A robot's torso rises from its deck on a column. A fixed sleeve, parted into a front and a rear half, hides the column's lower end. Design the half; 50 are needed a year. Heights are above the floor, widths from the robot's middle.

- Deck: top at 326 mm. Its opening is 343 mm long and 269 mm wide. The ends bow out by 16 mm, on a radius of 497 mm, the corners have a radius of about 40 mm, and the sides close in by 3° from the middle toward each end.
- Outside it slides a second sleeve, whose foot has the same shape, 347 x 273 mm inside. That foot travels from 328 to 568 mm, and no gap may open above it.
- Two upright straps, 32 mm wide, stand at the sides where the halves meet. Their outer faces lie 129.1 mm from the middle, with M4 threads 11 mm to each side of the joint at 385, 485 and 582 mm.
- A moving yoke comes down to 625 mm.
- Load: a leaning hand.

This is a light cover with one curved wall, needed in small numbers, so it is vacuum formed from ABS on a single low-cost mould. For a 3 mm wall the sheet must be 6 mm thick: with 50 mm free all round a mould of 266 x 300 mm, 170 mm deep, it stretches to 2.15 times its area and comes out at 2.8 mm on average. The hot sheet is blown up into a dome before the mould rises into it, to even out the wall: laid straight over the mould, it could stay thicker than 4.5 mm at the bowed end, which would foul the deck opening, and it would be thinnest at the joint, under the screws. Front and rear halves are the same piece, turned round.

The wall follows the deck opening 1.5 mm inside it, which leaves about 3.5 mm to the sliding sleeve. The sides lean in by 3° from the joint, so the half draws off its mould; the opening already has that lean.

It runs from 300 to 600 mm. The lower edge is hidden 26 mm below the deck's top. The upper edge stands 32 mm above the sliding foot at its highest and stays 25 mm under the yoke.

Six 4.5 mm holes, three at each side, take M4 button screws into the straps, which stiffen the free edges. The 2.2 mm heads pass the sliding foot with 1.3 mm to spare; the 4 mm heads of cap screws would catch it. The halves leave a 1 mm seam between them.

The model, in CadQuery:

```python
"""Inner sleeve half."""

import math
import cadquery as cq

CLEAR = {2: 2.4, 2.5: 2.9, 3: 3.4, 4: 4.5, 5: 5.5, 6: 6.6, 8: 9}  # clearance holes, ISO 273
INNER_INSET, INNER_SLEEVE = 34, (300, 600)
STRIP_SCREW_X = 11
INNER_ROWS = (385, 485, 582)
WALL = 3
TORSO_BOW = 24
TORSO_DRAFT = 3
LEAN = math.tan(math.radians(TORSO_DRAFT))
SEAM = 1
SLEEVE_L = 408
SLEEVE_W = 334
SLEEVE_CORNER = 72


def side_y(width, inset, x):
    """How far the side of the torso or a sleeve lies from the middle, at x."""
    return width / 2 - abs(x) * LEAN - inset * math.hypot(1, LEAN)


def inner_sleeve_body(inset, beyond=0):
    """The half in front of the seam: leaning sides, closed by the bowed front."""
    inset += INNER_INSET
    front = SLEEVE_L / 2
    z = INNER_SLEEVE[0] - beyond
    height = INNER_SLEEVE[1] - INNER_SLEEVE[0] + 2 * beyond
    half_chord = side_y(SLEEVE_W, 0, front - TORSO_BOW)
    bow_r = (half_chord**2 + TORSO_BOW**2) / (2 * TORSO_BOW)
    near, far = side_y(SLEEVE_W, inset, SEAM / 2), side_y(SLEEVE_W, inset, front)

    bow = (
        cq.Workplane(cq.Plane((front - bow_r, 0, z), (-1, 0, 0), (0, 0, 1)))
        .circle(bow_r - inset)
        .extrude(height)
    )
    return (
        cq.Workplane("XY", origin=(0, 0, z))
        .polyline([(SEAM / 2, -near), (front, -far), (front, far), (SEAM / 2, near)])
        .close()
        .extrude(height)
        .intersect(bow)
        .edges("|Z")
        .edges(">X")
        .fillet(SLEEVE_CORNER - inset)
    )


half = inner_sleeve_body(0).cut(inner_sleeve_body(WALL, 10))

for s in (-1, 1):
    for z in INNER_ROWS:
        point = (STRIP_SCREW_X, s * side_y(SLEEVE_W, INNER_INSET, STRIP_SCREW_X), z)
        screw = (
            cq.Workplane(cq.Plane(origin=point, xDir=(0, 0, 1), normal=(LEAN, s, 0)))
            .circle(CLEAR[4] / 2)
            .extrude(-(WALL + 1))
        )
        half = half.cut(screw)

result = half
```
